Two nipper jaws lap over each other at half thickness and need a common pivot that keeps them together as one spare part. Each hub is 8.48 mm thick with a radius of 17, and the pair measures 17 over its faces. The set slides into a 17.1 mm slot, so nothing may stand proud.

The jaws swing 16° against each other and press on the pivot in opposite directions with up to 4,670 N. One jaw may be fixed to your part while the other turns. The holes in both hubs are yours to set.

A removable screw of 4.96 mm passes through the middle and locates the set in the tool; 1,100 N goes through it. The joint is greased, works in resin dust, and should last as long as the jaws. Quantity: 1,500 a year.

Pressure in the turning jaw decides the diameter. A 15.96 mm journal in a 16 mm bore, with 5.7 mm of bearing between fillet and chamfer, carries 4,670 N at 51 MPa. A bearing straight on a 5 mm screw would see 110 MPa over the whole hub.

The part is turned from heat-treated 42CrMo4, and the journal is induction-hardened and ground. A head 20 mm across and 2 thick sits sunk in the turning jaw and leaves about 0.06 mm of side play.

Past the lap, the shank steps down to 13.02 mm and presses into a 13 mm hole in the other jaw. The shoulder sets its depth. Around the 5 mm bore this section has 113 mm², so the shear stress is 41 MPa.

The end stays soft. It is swaged into a 15 mm countersink, flush with the face. A 9 mm countersink in the rivet's own bore keeps the swaged metal out of the screw's way.

The model, in CadQuery:

```python
"""Jaw rivet."""

import math

import cadquery as cq

LEAD_IN = 0.5
SMALL_LEAD = 0.3
ROOT_R = 0.5  # in the inside corners of hardened pieces
JAW_THICK = 17
LAP_PLAY = 0.04
RIVET_HEAD_D, RIVET_HEAD = 20, 2
JOURNAL_D = 16
RIVET_SEAT_D = 13
SWAGE_D = 15
SWAGE_RELIEF_D = 9  # countersink that keeps the swage out of the bore
RUNNING_PLAY = 0.04
PRESS = 0.02  # interference in the fixed jaw's hole, on diameter
PIVOT_D = 5


def rivet_shank():
    """(r, z) of the rivet from its bore, over head and journal, to where the swage begins."""
    face, under = -JAW_THICK / 2, RIVET_HEAD - JAW_THICK / 2 - LAP_PLAY / 2
    bore_r, head_r = PIVOT_D / 2, RIVET_HEAD_D / 2
    journal_r, seat_r = (JOURNAL_D - RUNNING_PLAY) / 2, (RIVET_SEAT_D + PRESS) / 2
    return [(bore_r, face + LEAD_IN), (bore_r + LEAD_IN, face), (head_r, face), (head_r, under - LEAD_IN),
            (head_r - LEAD_IN, under), (journal_r, under), (journal_r, LAP_PLAY / 2 - SMALL_LEAD),
            (journal_r - SMALL_LEAD, LAP_PLAY / 2), (seat_r, LAP_PLAY / 2),
            (seat_r, JAW_THICK / 2 - (SWAGE_D - RIVET_SEAT_D) / 2)]


def at_corner(edge, corners):
    """Whether a circular edge runs through one of the (r, z) corners."""
    return any(math.hypot(edge.radius() - r, edge.Center().z - z) < 1e-3 for r, z in corners)


end = [(SWAGE_D / 2, JAW_THICK / 2), (SWAGE_RELIEF_D / 2, JAW_THICK / 2)]

*_, under_head, _, _, shoulder, _ = shank = rivet_shank()
result = (
    cq.Workplane("XZ")
    .polyline([*shank, *end, (PIVOT_D / 2, (JAW_THICK + PIVOT_D - SWAGE_RELIEF_D) / 2)])
    .close()
    .revolve(360, (0, 0), (0, 1))
    .edges("%CIRCLE")
    .filter(lambda e: at_corner(e, (under_head, shoulder)))
    .fillet(ROOT_R)
)
```
